The shoulder end of a hollow robot arm has a round service opening, 134 mm across, through which a cable bundle enters on the centre line. The opening must be closed after the bundle has been laid with its plugs on. This part covers one side of the opening. A second one, turned half round, covers the other.

Datum: the centre of the opening. The seat is flat out to 174 mm diameter and has six M5 threads on a 148 mm circle, the first on the line that halves this part. The bundle is 14 mm thick. A split clamp of 76 x 36 mm sits outside, over the centre, with M4 screws 64 mm apart on that same line, one into each part. Load: hand pressure and the tug of the hose. Indoor dust. 120 a year.

Since the plugs are already on, the cover has to close round the bundle from two sides. Each part is a flat half disc, laser-cut from 5 mm aluminium, with no bends.

The outer diameter is 166 mm. That overlaps the opening by 16 mm and leaves 9 mm from the screw circle to the edge. Three 5.5 mm holes, at 0° and ±60°, meet the M5 threads on this side.

A half hole of 28 mm diameter keeps the edge 7 mm from the bundle. The clamp outside covers it and bridges the seam. Its M4 screw goes into a thread in the sheet, and 5 mm gives it seven turns, which is why the sheet is not thinner.

The straight edge stands back 0.3 mm from the middle, so the two parts leave a 0.6 mm seam and cannot push each other off their screws. Sealant closes the seam against dust.

CAD program (build123d, mm):

```python
"""Hub cap half."""

import math
from typing import NamedTuple
from build123d import *

PITCH = {3: 0.5, 4: 0.7, 5: 0.8, 6: 1, 8: 1.25, 10: 1.5, 12: 1.75, 16: 2, 24: 3}  # ISO 261 coarse
TAP_DRILL = {3: 2.5, 4: 3.3, 5: 4.2, 6: 5, 8: 6.8, 10: 8.5, 12: 10.2, 16: 14, 24: 21}
CLEARANCE = {3: 3.4, 4: 4.5, 5: 5.5, 6: 6.6, 8: 9, 10: 11, 12: 13.5, 16: 17.5}  # ISO 273 medium
WAYS = {"+X": (1, 0, 0), "-X": (-1, 0, 0), "+Y": (0, 1, 0), "-Y": (0, -1, 0), "+Z": (0, 0, 1), "-Z": (0, 0, -1)}
LEAD_IN = 0.5
STOCK = 3
O_RING_SEAT = (5.6, 1.55)
MIDDLE = (0, 0)


class Holes(NamedTuple):
    """Like holes in the face that looks along way at level. Spots are (y, z), (x, z) or (x, y)."""
    way: str
    level: float
    spots: list
    d: float
    depth: float
    kind: str = "drilled"  # or tapped, reamed
    through: bool = False
    sink: tuple = (0, 0)  # counterbore or spot face: diameter, depth


class Bore(NamedTuple):
    """A stepped bore: (diameter, depth) from the mouth inward; cored: what the blank leaves open."""
    way: str
    level: float
    spot: tuple
    steps: list
    cored: float = 0


class Seat(NamedTuple):
    """A machined face: what stands up to stock above level inside the outline is cut away."""
    way: str
    level: float
    outline: list
    stock: float = STOCK + 2


def tapped(way, level, spots, size, depth, through=False):
    return Holes(way, level, spots, size, depth, "tapped", through)


def polar(radius, angle, about=MIDDLE):
    return about[0] + radius * math.cos(math.radians(angle)), about[1] + radius * math.sin(math.radians(angle))


def ring(pcd, count, start=0, about=MIDDLE):
    return [polar(pcd / 2, start + 360 * k / count, about) for k in range(count)]


def disc(r, about=MIDDLE):
    return [(*about, r)]


def corners(*points):
    """The outline through corner points (u, v) or (u, v, fillet radius)."""
    chain = []
    for before, here, after in zip(points[-1:] + points[:-1], points, points[1:] + points[:1]):
        r, corner = here[2] if len(here) > 2 else 0, Vector(here[:2])
        a, b = (Vector(before[:2]) - corner).normalized(), (Vector(after[:2]) - corner).normalized()
        centre = corner + (a + b) * (r / abs(a.cross(b).Z)) if r else corner
        chain.append((centre.X, centre.Y, math.copysign(r, b.cross(a).Z)))
    return chain


def tangents(outline):
    """The straight stretch from each circle to the next: start, end, heading."""
    runs = []
    for (u0, v0, r0), (u1, v1, r1) in zip(outline, outline[1:] + outline[:1]):
        heading = math.degrees(math.atan2(v1 - v0, u1 - u0) + math.asin((r0 - r1) / math.hypot(u1 - u0, v1 - v0)))
        runs.append((polar(r0, heading - 90, (u0, v0)), polar(r1, heading - 90, (u1, v1)), heading))
    return runs


def point(way, level, spot=MIDDLE):
    return {"X": (level, *spot), "Y": (spot[0], level, spot[1]), "Z": (*spot, level)}[way[-1]]


def on(way, level, spot=MIDDLE, toward=0):
    """The place on a face, with z along way and x toward that angle in the face."""
    return Plane(point(way, level, spot), point(way, 0, polar(1, toward)), WAYS[way]).location


class Cycloid(NamedTuple):
    """z runs from the carrier's face toward the motor."""
    carrier: tuple  # diameter, length
    carrier_bolts: tuple  # circle, count, thread
    spigot: float
    case: tuple  # from, to
    flange_d: float
    flange: tuple
    case_bolts: tuple
    bore: float
    hub: tuple  # the input's outside and inside diameter, and where it starts
    port: tuple  # the grease way through the carrier: radius, angle


AXIS2_UNIT = Cycloid((160, 92), (112, 12, 10), 186, (10, 94), 221, (42, 69), (204, 16, 8), 0, (40, 22, 8), (36, 255))
MAIN_CLAMP, ARM_CLAMP, SMALL_CLAMP, WRIST_CLAMP = ((76, 36, 64, bore) for bore in (19, 14, 13, 9))  # length, width, screw pitch, bore
DISC_FACES = (-15, 35)
AXIS2_X = DISC_FACES[0] - AXIS2_UNIT.flange[1]
HUB_FACES = (AXIS2_X + 4, -196)
HUB_CAP = (166, 5)
HUB_CAP_THREADS = tapped("-X", HUB_FACES[1], ring(148, 6), 5, 9)


def outlined(outline, plane=Plane.XY):
    if len(outline) == 1:
        edges = [Edge.make_circle(outline[0][2], Plane(outline[0][:2]))]
    else:
        edges, runs = [], tangents(outline)
        for (u, v, r), (_, arrive, old), (leave, end, new) in zip(outline, runs[-1:] + runs[:-1], runs):
            if r:
                swing = (new - old) % 360 if r > 0 else -((old - new) % 360)
                edges.append(Edge.make_three_point_arc(arrive, polar(r, old + swing / 2 - 90, (u, v)), leave))
            edges.append(Edge.make_line(leave, end))
    with BuildSketch(plane) as sketch:
        make_face(edges)
    return sketch.sketch


def prism(axis, outline, start, end, draft=0, mode=Mode.ADD):
    """The outline extruded along the axis from start to end, narrowing by draft."""
    plane = {"X": Plane.YZ.offset(start), "Y": Plane.XZ.offset(-start), "Z": Plane.XY.offset(start)}[axis]
    solid = plane * extrude(outlined(outline), abs(end - start), taper=draft, mode=Mode.PRIVATE).solid()
    add(solid if (end > start) != (axis == "Y") else solid.mirror(plane), mode=mode)


def turned(profile, axis="Z", about=MIDDLE, mode=Mode.ADD):
    """Corner points (radius, place along the axis[, fillet]) revolved."""
    plane = Plane(on("+" + axis, 0, about))
    revolve(outlined(corners(*profile), Plane(plane.origin, plane.x_dir, -plane.y_dir)), Axis(plane.origin, plane.z_dir), mode=mode)


def run_out(holes):
    """How much deeper than its thread or reamed length a blind hole is drilled."""
    return 0 if holes.through else {"tapped": 3 * PITCH.get(holes.d, 0), "reamed": 1, "drilled": 0}[holes.kind]


def machine(*features):
    """Cuts seats, bores and holes."""
    cutters = []
    for f in features:
        if isinstance(f, Seat):
            prism(f.way[1], f.outline, f.level, f.level + f.stock * (1 if f.way[0] == "+" else -1), mode=Mode.SUBTRACT)
            continue
        if isinstance(f, Bore):
            spots, profile, top = [f.spot], [], 0
            for d, depth in f.steps:
                profile += [(d / 2 + LEAD_IN, -top), (d / 2, -top - LEAD_IN)] if (d, depth) == lead_in_step(f) else [(d / 2, -top)]
                profile, top = profile + [(d / 2, -depth)], depth
        else:
            spots, (sink_d, sunk), depth = f.spots, f.sink, f.depth + f.through * 0.5
            profile = [(sink_d / 2, 0.5), (sink_d / 2, -sunk), (f.d / 2, -sunk)] if sunk else [(f.d / 2, 0)]
            core = [(f.d / 2, -depth), (TAP_DRILL[f.d] / 2, -depth)] if f.kind == "tapped" and run_out(f) else []
            profile += [*core, (core[-1][0] if core else f.d / 2, -depth - run_out(f))]
        with BuildPart(mode=Mode.PRIVATE) as cutter:
            turned([(0, profile[0][1]), (0, profile[-1][1]), *profile[::-1]])
        cutters += [on(f.way, f.level, spot) * cutter.part for spot in spots]
    if cutters:
        add(cutters, mode=Mode.SUBTRACT)


def lead_in_step(bore):
    """The first step of a bore that is more than an O-ring's seat."""
    return next(step for step in bore.steps if step[1] != O_RING_SEAT[1])


def eyes(spots, size, about=MIDDLE):
    return [disc(CLEARANCE[size] / 2, (about[0] + u, about[1] + v)) for u, v in spots]


CABLE_EYE = 28
HUB_CAP_CUTOUTS, HUB_CAP_SEAM = eyes([spot for spot in HUB_CAP_THREADS.spots if spot[0] > 0], 5), 0.6  # two like halves close round the harness
HUB_CLAMP_THREAD = tapped("+Z", HUB_CAP[1], [(ARM_CLAMP[2] / 2, 0)], 4, HUB_CAP[1], True)


def hub_cap_outline():
    with BuildSketch() as half:
        Circle(HUB_CAP[0] / 2)
        Circle(CABLE_EYE / 2, mode=Mode.SUBTRACT)
        split(bisect_by=Plane.YZ.offset(HUB_CAP_SEAM / 2))
    return half.face()


with BuildPart() as cap:
    extrude(hub_cap_outline(), HUB_CAP[1], (0, 0, 1))
    for eye in HUB_CAP_CUTOUTS:
        prism("Z", eye, 0, HUB_CAP[1], mode=Mode.SUBTRACT)
    machine(HUB_CLAMP_THREAD)

result = cap.part
```
